The slip clutch in our anchor winch needs two discs, and I'd like one part number for both: 20,000 a year. They turn with an 11.9 mm shaft that has flats 10.2 mm apart.

Measured outward from the shoulder where the flats end, the stack is: first disc; a 2 mm lining, 40 mm outside and 24 mm bore; a free-running pinion 14 mm long, to which that lining is bonded; second disc; disc springs of 28 mm outside diameter. The pinion's bare toothed end, 24.5 mm over the tips, rubs on the second disc. The shaft's round part ends 25 mm from the shoulder, and the springs, 10.2 mm in the bore, mustn't come to rest on it, even after 1 mm of wear. The springs press with 570 N, and the clutch slips at about 3.2 N m. Salt spray reaches it.

Both discs rub bare, so a coating would wear through, and rust would change the slip torque. Sintered stainless steel avoids both. A plain disc with a shaped bore is pressed to size and only needs tumbling.

The diameter is 40 mm, to cover the lining. The second disc would need less, but one size saves a press tool and can't be mixed up.

The thickness comes from the stack. Lining and pinion take 16 mm, so two 5 mm discs bring it to 26 mm. The second disc then stands 1 mm past the shaft's round part, and the springs can keep pressing on the disc through the 1 mm of wear, if the nut is tightened to follow it. With 4.5 mm discs there would be nothing left.

The bore is 12 mm round with flats 10.25 mm apart: it slides along the shaft but turns with it.

The model, in FreeCAD:

```python
"""Clutch disc. Two of them hold the brake pinion between them, with 570 N from the disc springs."""

import FreeCAD as App
import Part
from FreeCAD import Vector

SHAFT_D = 12
FLATS = 10.2
DISC_D = 40
DISC_T = 5


def flatted_bore():
    width = FLATS + 0.05
    length = SHAFT_D + 1
    flats = Part.makeBox(width, length, DISC_T, Vector(-width / 2, -length / 2, 0))
    return Part.makeCylinder(SHAFT_D / 2, DISC_T).common(flats)


bore = flatted_bore()
disc = Part.makeCylinder(DISC_D / 2, DISC_T).cut(bore)

result = disc
Part.show(result)
```
